The part joins the piston of a small air cylinder to the plate that carries the tool. All positions are from its end in the plate.

- Plate: a pocket 2.5 mm deep, 12.3 mm one way and 10.3 mm the other, with 3 mm corners. An M6 screw enters through it and reaches 9.7 mm into the rod.
- Piston: a 12 mm round pocket with its floor at 58.6 mm. An M5 bolt reaches 6.8 mm into the rod and is tightened to 6 N m, so the rod must be held meanwhile.
- Between them: a bush of 12 mm bore and a nitrile rod seal, both slipped on over the plate end. In service the seal comes no nearer than 11.8 mm, even with the end stop's rubber squeezed flat.
- Force: 491 N of air push, and 1.6 kN at the end stops.
- Surroundings: dry, -10 to 60 °C.
- Quantity: 3,000 a year.

A seal and a bush run on this surface, so it is C45, turned, ground, hard chromed and polished. It is ground to 11.93 mm; the chrome brings it to 11.97, for 0.03 mm of play in the bush.

Two flats 10 mm apart fit the plate's pocket with 0.3 mm of play, so the rod can settle on its own line. They are 9 mm long, which leaves 6.5 mm outside the pocket for a spanner while the piston bolt is tightened. They run out at 30° by 10.7 mm, short of the seal's nearest place.

The plate end has a long 30° lead-in, 0.6 mm deep, because the seal goes on over it. The other end has a short chamfer.

The threads are M6, 11.5 mm deep, and M5, 9 mm deep. The weakest section, at the flats round the M6 thread, has 75 mm²: 1,600 / 75 = 21 MPa.

The part in build123d (millimetres):

```python
"""Piston rod. The end in the plate is z = 0."""

import math
from build123d import *

STROKE = 30
BODY_L = 37.5 + STROKE
PLATE_GAP = 7  # from plate to body when drawn in
EDGE = 0.3  # lead-in and edge break
LEAD_ANGLE = 30  # lead-in at the plate end, and run-out of the flats
POINT_ANGLE = 140  # carbide drills
ROD_PLAY = 0.07  # ground size under the bush; the chrome, polished to f7, takes 0.04 of it
M5 = (5, 0.8, 4.2)
M6 = (6, 1, 5)
RING_GROOVE_W = 1.3
RING_MARGIN = 1.8
CENTRE_POCKET = 2.5
ROD_D = 12
ROD_FLATS = (10, CENTRE_POCKET + 6.5)
ROD_HOLES = ((M6, 11.5, 14), (M5, 9, 11))  # at the plate and at the piston
ROD_LEAD = 0.6  # radial size of the lead-in at a rod's entering end
COVER_T = 5
PISTON_L = 7
ROD_POCKET = 3.3
PILOT_DEPTH = 1.5
HOLDER_L = 6.5
BUMPER_PROUD = 1.6
LEAD_SLOPE = math.tan(math.radians(LEAD_ANGLE))
COVER_SUNK = RING_MARGIN + RING_GROOVE_W  # from an end face to its cover
PISTON_PACK = PISTON_L + HOLDER_L - PILOT_DEPTH + 2 * BUMPER_PROUD
COLLAR_L = BODY_L - STROKE - PISTON_PACK - COVER_T - 2 * COVER_SUNK
PLATE_BACK_Y = -PLATE_GAP - STROKE
PISTON_Y = COVER_SUNK + COLLAR_L + BUMPER_PROUD
ROD_Y = PLATE_BACK_Y - CENTRE_POCKET
ROD_L = PISTON_Y + ROD_POCKET - ROD_Y
UP = (0, 0, 1)
DOWN = (0, 0, -1)
BELOW = (Align.CENTER, Align.CENTER, Align.MAX)


def on_face(normal, *points):
    return Locations(*[Plane(p, z_dir=normal).location for p in points])


def point_length(d):
    return d / 2 / math.tan(math.radians(POINT_ANGLE / 2))


def bored(d, depth, lead=0.0, start=0.0):
    """A flat-bottomed hole, with a lead-in where it starts."""
    Cylinder(d / 2, depth, align=BELOW, mode=Mode.SUBTRACT)
    if lead:
        with Locations((0, 0, -start)):
            Cone(d / 2, d / 2 + lead, lead, align=BELOW, mode=Mode.SUBTRACT)


def drilled(d, depth):
    """A blind hole that ends in the drill's point."""
    bored(d, depth)
    with Locations((0, 0, -depth)):
        Cone(0, d / 2, point_length(d), align=BELOW, mode=Mode.SUBTRACT)


def tapped(thread, depth, drill_depth):
    drilled(thread[2], drill_depth)
    bored(thread[0], depth, EDGE)


def rod_blank(d, length, lead_at_start):
    """The half section of a rod: a long lead-in at the end that enters a bush or seal, a short one at the other."""
    r, long_lead, short_lead = (d - ROD_PLAY) / 2, (ROD_LEAD, ROD_LEAD / LEAD_SLOPE), (EDGE, EDGE)
    start, end = (long_lead, short_lead) if lead_at_start else (short_lead, long_lead)
    with BuildSketch(Plane.XZ) as half:
        Polygon((0, 0), (r - start[0], 0), (r, start[1]), (r, length - end[1]), (r - end[0], length), (0, length), align=None)
    return half.sketch


def spanner_flats(d, across, length):
    """What two flats take off a rod's end; they run out on a slope that a seal can pass."""
    with BuildSketch(Plane.YZ) as flats:
        run_out = (d - across) / 2 / LEAD_SLOPE
        Polygon((across / 2, 0), (d / 2, 0), (d / 2, length + run_out), (across / 2, length), align=None)
        mirror(about=Plane.YZ)
    return flats.sketch


with BuildPart() as rod:
    revolve(rod_blank(ROD_D, ROD_L, lead_at_start=True), Axis.Z)
    extrude(spanner_flats(ROD_D, *ROD_FLATS), amount=ROD_D, both=True, mode=Mode.SUBTRACT)
    for way, z, hole in zip((DOWN, UP), (0, ROD_L), ROD_HOLES):
        with on_face(way, (0, 0, z)):
            tapped(*hole)

result = rod.part
```
